We need the heel support of a robot's foot. It holds the rear end of the ankle's roll axis above the foot plate.

Measure from the ankle centre, with the roll axis along y (rearward) and z up. The foot plate's top is at z = −55. A 15 mm trunnion runs in a 28 × 7 ball bearing that occupies y = 89 to 96, and ends at y = 99. The ankle's moving tail ends at y = 88. The plate has two M5 threads at x = ±28, y = 96.

The foot rolls up to 30 degrees about this axis. The front support takes the roll torque. This one takes vertical load, at worst about 480 N, when the whole robot stands on the heel's edge. It must settle where the trunnion puts it, without forcing the bearing. Floors are dry and indoors. Four pieces a year.

An upright with a foot flange does the job. I mill it from 7075-T6, with outline and bearing seat cut from the front in one set-up, so the seat stands true to the base.

The upright is 38 mm wide with a round top, which leaves 5 mm round the bearing. It is 14 mm deep: 7 for the bearing and 7 for a lip with a 24 mm bore. The lip stops the outer ring, and the trunnion's end turns freely inside it. The front face is at y = 89, 1 mm clear of the tail.

The flange is 70 mm wide and 7 mm thick, so the screws stand beside the upright, where a key reaches them. Their 5.5 mm holes leave 0.25 mm all round. The pedestal therefore finds its place on the trunnion, sideways and lengthwise, before it is tightened. In height the holes give no play, but the foot plate does: it is 5 mm aluminium, free for 196 mm ahead of the pedestal, and springs 0.1 mm under about 5 N. At 480 N the upright is hardly stressed, so stiffness and room for the seat set its size.

The part in OpenSCAD (millimetres):

```openscad
// Rear pedestal. Origin: the ankle centre.

$fn = 96;

ANKLE_HEIGHT = 70;
CLEAR_5 = 5.5;
SNUG = 0.01;
LEAD = 0.4;
RACE_D = 28;  // the trunnion's bearing, a 6902
SEAT_W = 7;
SEAT_D = RACE_D - SNUG;  // the seat is bored to M7, and drawn at the middle of that fit
LIP_D = 24;
EYE_R = 19;
TAIL_END = 88;
SOLE_T = 10;
FOOT_T = 5;
PEDESTAL_H = ANKLE_HEIGHT - SOLE_T - FOOT_T;
FOOT_FLANGE = 7;
HEEL_SCREWS = [28, TAIL_END + 8];

base = -PEDESTAL_H;
face = TAIL_END + 1;
half = HEEL_SCREWS[0] + 7;
thick = 14;
corner_r = 3.2;
eps = 0.01;

// The pedestal seen from the front, as (x, z).
module outline() {
    circle(r = EYE_R);
    offset(r = -corner_r) offset(delta = corner_r)
        polygon([
            [-half, base], [half, base],
            [half, base + FOOT_FLANGE], [EYE_R, base + FOOT_FLANGE],
            [EYE_R, 0], [-EYE_R, 0],
            [-EYE_R, base + FOOT_FLANGE], [-half, base + FOOT_FLANGE]
        ]);
}

// The room of the bearing, from z = 0 up: lead, seat and lip.
module bearing_bore() {
    translate([0, 0, -eps])
        cylinder(h = LEAD + eps, r1 = SEAT_D / 2 + LEAD + eps, r2 = SEAT_D / 2);
    translate([0, 0, -eps])
        cylinder(h = SEAT_W + eps, d = SEAT_D);
    translate([0, 0, -eps])
        cylinder(h = thick + 2 * eps, d = LIP_D);
}

difference() {
    translate([0, face + thick, 0])
        rotate([90, 0, 0])
            linear_extrude(height = thick)
                outline();

    translate([0, face, 0])
        rotate([-90, 0, 0])
            bearing_bore();

    for (s = [1, -1])
        translate([s * HEEL_SCREWS[0], HEEL_SCREWS[1], base - eps])
            cylinder(h = FOOT_FLANGE + 2 * eps, d = CLEAR_5);
}
```
